The left arm of a reception robot has a flat metal spar inside and two cover halves. Design the outer half, one a year.

Datum is the shoulder axis and the spar's outer face, which lies 262 mm from the robot's centre plane; positions are (forward, down) in mm. The spar has three holes for M4 screws, driven from the body side: (21, 65), (53, 165), (80, 248). The inner half meets this one along the arm's edge, with a 7 mm rubber strip between them.

The hand turns below, on an axis through (111, 413) that runs forward by 15 degrees on its way down, 10 mm outside the datum face. The hand's top is square to that axis, 2 mm below this point. Its bearing housing is 38 mm across. A 3.2 mm lead passes beside it, 38 mm behind the axis, and swings 60 degrees each way. Close the arm's end from that axis outward, so that no finger gets in; the inner half closes the rest.

The robot passes a 700 mm door: stay within 350 mm of the centre plane. Expect knocks from door frames.

Curved outside, bosses inside and a single copy: I sinter it in PA12, then sand and paint it. It is drawn in the lie it has in the printer, along the chamber's diagonal, as it is nearly half a metre long.

The wall is 2.5 mm. At its widest the cover reaches about 318 mm from the centre plane, 32 mm inside the limit. Its edge stops 3.5 mm from the parting line, half the rubber strip.

Three 12 mm bosses stand on the spar, each with a 5 mm hole, 10 mm deep, for a heat-set M4 insert. The screws come from the body side, so the outer face stays clean.

A 2.5 mm wall closes the outer half of the lower end. It leaves 0.5 mm round the bearing housing. This half of the lead's curved slot is 4.6 mm wide and runs 64 degrees outward, just past the hand's travel. The wall reaches inward past the rubber strip, so the end has no open seam there.

CAD program (CadQuery, mm):

```python
"""Left outer arm cover.

It is built in its place on the robot: x outward from the centre plane, y backward from the shoulder axis, z up from the floor, with that axis at z = 1090. The last step turns it to its lie in the printer.
"""

import math
import cadquery as cq

STRIPE = 7  # rubber strip between the covers of arms and hands
ARM_ROWS = ((640, 230, 306, -174, -64, 280), (694, 228, 313, -168, -54, 286), (750, 228, 317, -159, -38, 290), (810, 230, 318, -145, -19, 291), (909, 232, 312, -121, 11, 285), (994, 228, 300, -95, 33, 273),
            (1060, 220, 287, -68, 45, 260), (1095, 217, 278, -49, 44, 252), (1118, 220, 269, -31, 32, 246), (1131, 231, 256, -13, 13, 243))
WRIST, WRIST_TILT = (272, -111, 677), 15
PLATE = 6
WRIST_HOUSING = 38
SPAR_X = 256
COVER_SCREWS = [(-21, 1025), (-53, 925), (-80, 842)]
PLAY = 0.2
WRIST_LEAD = 38
WRIST_TURN = 60


def sin(a):
    return math.sin(math.radians(a))


def cos(a):
    return math.cos(math.radians(a))


def steps(a, b, count):
    return [a + (b - a) * k / count for k in range(count + 1)]


def batten(rows):
    """A fair curve through the rows of a table: a function of the first column that gives the others."""
    keys, values = [r[0] for r in rows], [r[1:] for r in rows]
    h = [b - a for a, b in zip(keys, keys[1:])]
    bend = [[0.0] * len(values[0]) for _ in rows]
    for _ in range(40):
        for i in range(1, len(rows) - 1):
            bend[i] = [(6 * ((c - b) / h[i] - (b - a) / h[i - 1]) - h[i - 1] * p - h[i] * q) / (2 * (h[i - 1] + h[i])) for a, b, c, p, q in zip(*values[i - 1:i + 2], bend[i - 1], bend[i + 1])]

    def at(key):
        i = min(max(sum(k <= key for k in keys) - 1, 0), len(h) - 1)
        t = (key - keys[i]) / h[i]
        return [a + (b - a) * t - h[i] ** 2 / 6 * t * (1 - t) * ((2 - t) * p + (1 + t) * q) for a, b, p, q in zip(values[i], values[i + 1], bend[i], bend[i + 1])]
    return at


def oval(a, n):
    """A point of the unit oval at a degrees from the front; n: 2 is an ellipse, more is fuller."""
    r = (abs(sin(a)) ** n + abs(cos(a)) ** n) ** (-1 / n)
    return r * sin(a), -r * cos(a)


def ring(z, x0, x1, y0, y1, n):
    points = [cq.Vector((x0 + x1 + (x1 - x0) * p) / 2, (y0 + y1 + (y1 - y0) * q) / 2, z) for p, q in (oval(a, n) for a in steps(-90, 255, 23))]
    return cq.Wire.assembleEdges([cq.Edge.makeSpline(points, periodic=True, parameters=list(range(25)))])


def limb(rows, n, wall=0, closed=(False, False)):
    """A solid along z through rows (z, x0, x1, y0, y1); with wall, the room inside it, which runs past an end that isn't closed."""
    rows = [list(r[:5]) for r in rows]
    if wall:
        near = [(rows[max(k - 1, 0)], rows[min(k + 1, len(rows) - 1)]) for k in range(len(rows))]
        rows = [[r[0], *(r[i] + wall * min(math.hypot(1, (b[i] - a[i]) / (b[0] - a[0])), 1.3) * (1 if i % 2 else -1) for i in range(1, 5))] for r, (a, b) in zip(rows, near)]
        rows[0][0] += wall if closed[0] else -1
        rows[-1][0] -= wall if closed[1] else -1
    run = [0]
    for a, b in zip(rows, rows[1:]):
        run.append(run[-1] + math.hypot(b[0] - a[0], max(abs(q - p) for p, q in zip(a[1:], b[1:]))))
    line = batten(tuple((s, *r) for s, r in zip(run, rows)))
    rings = [ring(*line(s), n) for s in steps(0, run[-1], max(round(run[-1] / 18), 12))]
    return cq.Workplane(obj=cq.Solid.makeLoft(rings))


FAR = 600
WRIST_PLACE = cq.Plane(origin=WRIST, xDir=(1, 0, 0), normal=(0, sin(WRIST_TILT), cos(WRIST_TILT)))
COVER = 2.5


def band(rows, x0, x1):
    """All that lies from x0 to x1 beside the line between two covers."""
    line = batten(tuple((r[0], r[5]) for r in rows))
    heights = steps(rows[0][0] - 2, rows[-1][0] + 2, 16)
    a, b = ([(line(z)[0] + x, z) for z in heights] for x in (x0, x1))
    return (
        cq.Workplane("XZ", origin=(0, FAR / 2, 0))
        .spline(a)
        .lineTo(*b[-1])
        .spline(b[-2::-1], includeCurrent=True)
        .close()
        .extrude(FAR)
    )


def arm_shell():
    below_wrist = cq.Workplane(WRIST_PLACE).rect(200, 200).extrude(-100)
    return limb(ARM_ROWS, 3).cut(limb(ARM_ROWS, 3, COVER, (False, True))).cut(below_wrist)


def arm_end(middle):
    """The outer half of the wall that closes the arm over the hand."""
    wall = cq.Workplane(WRIST_PLACE).center(50 + PLAY, 0).rect(100, 200).extrude(COVER)
    bore = cq.Workplane(WRIST_PLACE).circle(WRIST_HOUSING / 2 + 0.5).extrude(COVER)

    # the thumb's lead
    r0, r1 = WRIST_LEAD - 2.3, WRIST_LEAD + 2.3
    start = 86 - WRIST_TURN
    end = start + 2 * WRIST_TURN + 8
    mid = (start + end) / 2
    lead = (
        cq.Workplane(WRIST_PLACE)
        .moveTo(r1 * cos(start), r1 * sin(start))
        .threePointArc((r1 * cos(mid), r1 * sin(mid)), (r1 * cos(end), r1 * sin(end)))
        .lineTo(r0 * cos(end), r0 * sin(end))
        .threePointArc((r0 * cos(mid), r0 * sin(mid)), (r0 * cos(start), r0 * sin(start)))
        .close()
        .extrude(COVER)
    )

    # reaches in past the stripe and the other cover
    inner = band(ARM_ROWS, -100, STRIPE / 2 + PLAY).cut(limb(ARM_ROWS, 3, COVER + 2 * PLAY))
    return wall.cut(bore).cut(lead).intersect(middle).cut(inner)


def bosses(middle, d, x0, x1, points):
    """Bosses along x that end in the middle of a cover's wall."""
    return cq.Workplane("YZ", origin=(x0, 0, 0)).pushPoints(points).circle(d / 2).extrude(x1 - x0).intersect(middle)


def outer_arm_cover():
    middle = limb(ARM_ROWS, 3, COVER / 2)
    screw_holes = cq.Workplane("YZ", origin=(SPAR_X, 0, 0)).pushPoints(COVER_SCREWS).circle(5 / 2).extrude(PLATE + 10)
    return (
        arm_shell()
        .intersect(band(ARM_ROWS, STRIPE / 2, 100))
        .union(arm_end(middle))
        .union(bosses(middle, 12, SPAR_X + PLATE, FAR, COVER_SCREWS))
        .cut(screw_holes)
    )


# the covers lie along the diagonal of the printer's chamber
result = (
    outer_arm_cover()
    .rotate((0, 0, 0), (0, 0, 1), 90)
    .rotate((0, 0, 0), (0, 1, 0), -15)
    .rotate((0, 0, 0), (1, 0, 0), -45)
)
```
